On a drone's folding arm this is the outer half of the joint: it holds a 40 x 36 mm laminate tube, passes a 13 mm conduit along its axis, swings down by 90 degrees and stops there. The datum is where the tube's axis meets the joint's face, x outward and z up: the inner half ends in a 45 mm square face at x = 0, with a 6 mm pivot at (-7, -30) in a slot 15.6 mm wide, whose ceiling is at z = -22.5, and a washer 1.6 mm thick on each side; a latch 23 mm wide pivots at (-9, 28), and its hook comes down to z = 25.5 with its inner face at x = 19.2. The motor, 466 mm out, lifts with 76 N in hover and 130 at most, on the ground the latch holds 8 N m, and 7,200 are needed a year for wet outdoor use.

Thrust presses the upper parts of the faces together and pulls at the pivot with up to 130 x 466 / 52 = 1.2 kN. The latch only sees 8 N m over 58 mm, or 140 N.

A hollow 6061 extrusion with a rib above and one below is close to this shape. It is sawn, turned and milled, then anodised. The block is 45 mm square and runs on as a 44 mm cuff. The tube is bonded into it over 46 mm, and two rivets back up the bond. They sit 20 degrees above the level, where bending stresses the tube little.

The tongue is 12 mm wide, which leaves 0.4 mm of play between the washers. Its heel meets the slot's ceiling at 90 degrees. The lever there is only 7 mm, so a push on a folded arm loads the pivot hard: 100 N at the motor makes 6.8 kN.

On top a ramp, 8 mm long and 5 high, lifts the latch, which then drops behind the tooth's face at x = 19.

The model, in build123d:

```python
"""Hinge tongue. The outer half: a tongue whose heel stops the fold, and the tooth that the latch rides up and hooks over."""

import math
from build123d import *

TUBE_D, TUBE_BORE = 40, 36
BLOCK = 45
BLOCK_FLAT = 31
TONGUE_L = 19
BLOCK_Z = BLOCK / 2
CUFF_D, CUFF_END = 44, 54  # the block runs on as a round cuff over the tube
CUFF_BORE, CUFF_FLOOR, CUFF_LEAD, HINGE_MOUTH = 40.2, 8, 0.5, 1  # the bonded socket, and the soft edge of the cable way
HINGE_RIVET_X, HINGE_RIVET_RISE = 45, 20  # a rivet on each side of the cuff, so many degrees over the level
HINGE_RIVET_HOLE = 3.3
PIVOT = (-7, -30)
PIVOT_D = 6
LUG_R = 7
PIVOT_BORE = PIVOT_D + 0.03  # room for the pivot screw's zinc flake
TONGUE_W = 12
TONGUE_RIB = 13
HEEL_DROP = 8
HEEL_GAP = 0.5
LUG_LAND = 2.5
LATCH_W = 23
TOOTH_TOP = 31
TOOTH_RAMP = (8, 5)
TOOTH_EDGE = 0.8
X, Y, Z = Vector(1, 0, 0), Vector(0, 1, 0), Vector(0, 0, 1)


def sin(a):
    return math.sin(math.radians(a))


def cos(a):
    return math.cos(math.radians(a))


def tan(a):
    return math.tan(math.radians(a))


def facing(point, way=Z):
    return Location(Plane(Vector(point), z_dir=Vector(way)))


def turned(*profile):
    """A solid of revolution about z, from (radius, z) points."""
    with BuildPart() as solid:
        with BuildSketch(Plane.XZ):
            Polygon(*profile, align=None)
        revolve(axis=Axis.Z)
    return solid.part


def hole(point, way, d, depth):
    return {"at": tuple(Vector(point)), "along": tuple(Vector(way)), "d": d, "depth": depth}


def reamed(point, way, d, depth):
    return {**hole(point, way, round(d - 0.2, 1), depth), "ream": d}


def drill(holes):
    """Cuts holes with their drill points; threads stand at their major diameter."""
    cutters = []
    for h in holes:
        r, wide = h["d"] / 2, h.get("ream", h["d"]) / 2
        mouth = [(h["tap"] / 2, 0), (h["tap"] / 2, h["tap_depth"]), (r, h["tap_depth"])] if "tap" in h else [(wide, 0)]
        cutters.append(facing(h["at"], h["along"]) * turned((0, 0), *mouth, (wide, h["depth"]), (0, h["depth"] + r / tan(59))))
    add(cutters, mode=Mode.SUBTRACT)


def rounded(*corners):
    """An outline from its corners; a third number rounds that corner."""
    with BuildSketch() as outline:
        Polygon(*(corner[:2] for corner in corners), align=None)
        for x, y, r in (corner for corner in corners if len(corner) == 3):
            fillet(outline.vertices().sort_by_distance((x, y))[0], r)
    return outline.sketch


TUBE_WALL = (TUBE_D - TUBE_BORE) / 2
RIVET_WAYS = [Vector(0, s * cos(HINGE_RIVET_RISE), sin(HINGE_RIVET_RISE)) for s in (-1, 1)]


def rivet_holes(x, d):
    return [hole(x * X + way * d / 2, -way, HINGE_RIVET_HOLE, TUBE_WALL + 1) for way in RIVET_WAYS]


def block_section():
    with BuildSketch() as section:
        Rectangle(BLOCK, BLOCK)
        chamfer(section.vertices(), (BLOCK - BLOCK_FLAT) / 2)
    return section.sketch


def hinge_body(way, length):
    """A square block and its cuff, with the tube's socket and the cable way."""
    r, socket, bore = CUFF_D / 2, CUFF_BORE / 2, TUBE_BORE / 2
    with BuildPart() as body:
        with BuildSketch(Plane.YZ):
            add(block_section())
        extrude(amount=length, dir=way * X)
        with Locations(facing((0, 0, 0), way * X)):
            add(turned((0, 0), (r, 0), (r, CUFF_END - CUFF_LEAD), (r - CUFF_LEAD, CUFF_END), (0, CUFF_END)))
            add(turned((0, 0), (bore + HINGE_MOUTH, 0), (bore, HINGE_MOUTH), (bore, CUFF_FLOOR), (socket, CUFF_FLOOR), (socket, CUFF_END - CUFF_LEAD), (socket + CUFF_LEAD, CUFF_END), (0, CUFF_END)), mode=Mode.SUBTRACT)
    return body.part


HEEL_X, HEEL_Z = PIVOT[0] + PIVOT[1] + BLOCK_Z, PIVOT[1] - HEEL_DROP
LUG = [(TONGUE_L, -BLOCK_Z), (TONGUE_L, -BLOCK_Z - LUG_LAND), (-2, HEEL_Z, LUG_R), (HEEL_X, HEEL_Z, 1), (HEEL_X, -BLOCK_Z - HEEL_GAP, PIVOT[0] - HEEL_X), (0, -BLOCK_Z - HEEL_GAP), (0, -BLOCK_Z)]
TOOTH = [(0, BLOCK_Z), (0, TOOTH_TOP - TOOTH_RAMP[1]), (TOOTH_RAMP[0], TOOTH_TOP), (TONGUE_L - TOOTH_EDGE, TOOTH_TOP), (TONGUE_L, TOOTH_TOP - TOOTH_EDGE), (TONGUE_L, BLOCK_Z)]
TONGUE_BORE = reamed((PIVOT[0], -TONGUE_W / 2, PIVOT[1]), Y, PIVOT_BORE, TONGUE_W + 2)
TONGUE_HOLES = rivet_holes(HINGE_RIVET_X, CUFF_D)

with BuildPart() as tongue:
    add(hinge_body(1, TONGUE_L))
    for corners, wide in ((LUG, TONGUE_RIB), (TOOTH, LATCH_W)):
        with BuildSketch(Plane.XZ):
            add(rounded(*corners))
        extrude(amount=wide / 2, both=True)
    with Locations(*((0, s * (TONGUE_W + TONGUE_RIB) / 2, PIVOT[1]) for s in (-1, 1))):  # the flanks that run between the washers
        Box(BLOCK, TONGUE_RIB, BLOCK, align=(Align.MAX, Align.CENTER, Align.CENTER), mode=Mode.SUBTRACT)
    drill([TONGUE_BORE, *TONGUE_HOLES])

result = tongue.part
```
